Hinge half for the top hatch of a drone, on the fixed side. The hatch lies behind the hinge, the fixed skin ahead of it.

The pivot axis runs across the aircraft at x 969 (forward from the tail) and z 453.5 (above ground), with the hinge centred at y 64. The fixed skin starts at x 968 and is almost level there, at about z 449. It is 1 mm plastic sheet and must not be drilled.

The hatch's own hinge half has a single knuckle, 6 mm wide and 6 mm in diameter, with a free bore for a 2 mm pin, 16 mm long. Its plate is 16 mm wide and, with the hatch shut, starts 3.5 mm behind the pivot axis, with its top 1.5 mm below the axis. The pin must stay fast in your half. The hatch opens to 105° and must stop there. A cord on each side, taut at that angle, takes the wind's load off the hinges. Suction in flight pulls up at each hinge with about 17 N. The hinge lies in the airstream. 30 a year.

The skin can't be drilled, so the leaf is glued on, and its underside has to match the skin's curve. Sintered PA12 gives that curve and the small fork in one piece.

The plate is 16 mm wide and reaches 28 mm ahead of the pivot. It is about 3 mm thick, with its front corners rounded to 6 mm. Its glue face is nearly 400 mm², so 17 N is only about 0.04 MPa on average. The pull acts at the pivot, 14.5 mm behind the middle of that face, and so raises the stress at its rear edge to about 0.2 MPa, which is still little for an epoxy.

The fork takes the hatch's knuckle in a gap of 6.6 mm, which leaves 0.3 mm on each side and two cheeks of 4.7 mm. Their bore is 2.1 mm, a close fit in which the pin is glued, so it turns only in the hatch's half. Sintering alone can't hold that fit, so the bore is cleared with a 2.1 mm drill.

Two horns on the fork stand at the angle of the open hatch. The hatch's half comes to rest on them at 105°.

The model, in build123d:

```python
"""Left body leaf."""

import math
from bisect import bisect
from functools import cache
from build123d import *

WING_ROWS = [
    (0, 1383, 374, -2, 279, 255, 255, 375, 160, 165, 225, 270, 190),
    (100, 1332, 371, -1, 280, 230, 255, 365, 95, 145, 205, 245, 140),
    (200, 1210, 366, 8, 281, 185, 245, 310, 25, 120, 180, 195, 85),
    (300, 1058, 357, 60, 283, 140, 215, 210, 25, 105, 155, 145, 55),
    (402, 900, 344, 143, 289, 112, 195, 135, 65, 98, 125, 100, 50),
    (500, 790, 334, 162, 293, 100, 148, 110, 65, 86, 92, 72, 46),
    (600, 721, 329, 160, 295, 92, 120, 92, 60, 76, 72, 56, 42),
    (700, 660, 326, 147, 296, 84, 104, 80, 55, 68, 62, 50, 40),
    (800, 599, 323, 123, 297, 76, 93, 72, 50, 62, 56, 46, 38),
    (1057, 444, 314, 46, 302, 60, 72, 57, 42, 50, 48, 42, 38),
    (1320, 286, 303, -34, 311, 46, 54, 44, 33, 42, 46, 42, 40),
    (1580, 129, 292, -113, 320, 32, 32, 28, 22, 36, 46, 46, 44),
]
WALL = 1.0
GLUE = 0.15
EDGE_HALF = WALL + 0.1
CHORD_STEPS = 20
HINGE_X, HINGE_Y, HINGE_Z = 969, 64, 453.5
LEAF_L, LEAF_W, KNUCKLE_D, KNUCKLE_W, LEAF_DROP, HINGE_PIN = 28, 16, 6, 6, 1.5, 2
HATCH_OPEN = 105
FIT = 0.1


@cache
def _row_bends():
    """Second derivatives of the fair curves that run through the rows, level at the centre line."""
    ys = [row[0] for row in WING_ROWS]
    columns = []
    for values in list(zip(*WING_ROWS))[1:]:
        bends = [0.0] * len(ys)
        for _ in range(40):
            bends[0] = 3 * (values[1] - values[0]) / ys[1] ** 2 - bends[1] / 2
            for k in range(1, len(ys) - 1):
                a, b = ys[k] - ys[k - 1], ys[k + 1] - ys[k]
                kink = (values[k + 1] - values[k]) / b - (values[k] - values[k - 1]) / a
                bends[k] = (6 * kink - a * bends[k - 1] - b * bends[k + 1]) / (2 * (a + b))
        columns.append((values, bends))
    return ys, columns


@cache
def station(y):
    """The wing's row at any y."""
    ys, columns = _row_bends()
    k = min(bisect(ys, abs(y)), len(ys) - 1) - 1
    h = ys[k + 1] - ys[k]
    t = (abs(y) - ys[k]) / h
    return [(1 - t) * v[k] + t * v[k + 1] - t * (1 - t) * h * h / 6 * ((2 - t) * m[k] + (1 + t) * m[k + 1]) for v, m in columns]


def _outer(u, y, side):
    le_x, le_z, te_x, te_z, *full = station(y)
    s = u * u
    weight = sum(w * math.comb(3, k) * s**k * (1 - s) ** (3 - k) for k, w in enumerate(full[:4] if side > 0 else full[4:]))
    return Vector(le_x + (te_x - le_x) * s, y, le_z + (te_z - le_z) * s + side * (u * (1 - s) * weight + EDGE_HALF * s))


def skin_point(u, y, side, depth=0.0):
    """A point of the upper (side 1) or lower (-1) skin, depth below its face; u runs from 0 at the leading edge to 1 at the trailing edge."""
    point = _outer(u, y, side)
    if not depth:
        return point
    normal = (_outer(u, y + 0.5, side) - _outer(u, y - 0.5, side)).cross(_outer(u + 0.001, y, side) - _outer(u - 0.001, y, side)).normalized() * side
    return point - Vector(normal.X, 0, normal.Z) * (depth / (1 - normal.Y**2))


def skin_edge(y, side, depth, u0=0.0, u1=1.0):
    points = [skin_point(u0 + (u1 - u0) * k / CHORD_STEPS, y, side, depth) for k in range(CHORD_STEPS + 1)]
    return Edge.make_spline(points, parameters=list(range(CHORD_STEPS + 1)))


def spaced(a, b, steps):
    return [a + (b - a) * k / steps for k in range(steps + 1)]


def between(a, b):
    """The outline that two curves enclose."""
    return Wire([a, Edge.make_line(a @ 1, b @ 1), b, *([Edge.make_line(b @ 0, a @ 0)] if (a @ 0 - b @ 0).length > 1e-5 else [])])


def wing_solid(depth, y0, y1, u1=1.0):
    """All that lies deeper than depth under the skin."""
    return Solid.make_loft([between(skin_edge(y, 1, depth, 0, u1), skin_edge(y, -1, depth, 0, u1)) for y in spaced(y0, y1, 8)])


UP = (Align.CENTER, Align.CENTER, Align.MIN)
DOWN = (Align.CENTER, Align.CENTER, Align.MAX)


@cache
def hinge_leaf(way):
    """way 1: the forked leaf on the body, with the horns that stop the hatch; -1: the leaf on the hatch."""
    pivot = Pos(HINGE_X, HINGE_Y, HINGE_Z)
    with BuildPart() as leaf:
        with Locations(pivot):
            Cylinder(KNUCKLE_D / 2, LEAF_W if way > 0 else KNUCKLE_W, rotation=(90, 0, 0))
            with Locations((way * 3.5, 0, -0.5)):
                Box(5, LEAF_W if way > 0 else KNUCKLE_W, 8, align=DOWN)
        if way > 0:
            with Locations(pivot * Rot(0, HATCH_OPEN, 0) * Pos(-3.25, 0, -LEAF_DROP)):
                Box(6.5, LEAF_W, 3, align=UP)
            with Locations(pivot):
                Box(20, KNUCKLE_W + 0.6, 20, mode=Mode.SUBTRACT)
        with BuildSketch(Plane(pivot * Pos(way * (LEAF_L + 3.5) / 2, 0, -LEAF_DROP))) as plate:
            Rectangle(LEAF_L - 3.5, LEAF_W)
            fillet(plate.vertices().group_by(Axis.X)[-1 if way > 0 else 0], 6)
        extrude(amount=-7)
        add(wing_solid(-GLUE, HINGE_Y - 20, HINGE_Y + 20), mode=Mode.SUBTRACT)
        with Locations(pivot):
            Cylinder(HINGE_PIN / 2 + (FIT / 2 if way > 0 else FIT), 2 * LEAF_W, rotation=(90, 0, 0), mode=Mode.SUBTRACT)
    return leaf.part


result = hinge_leaf(1)
```
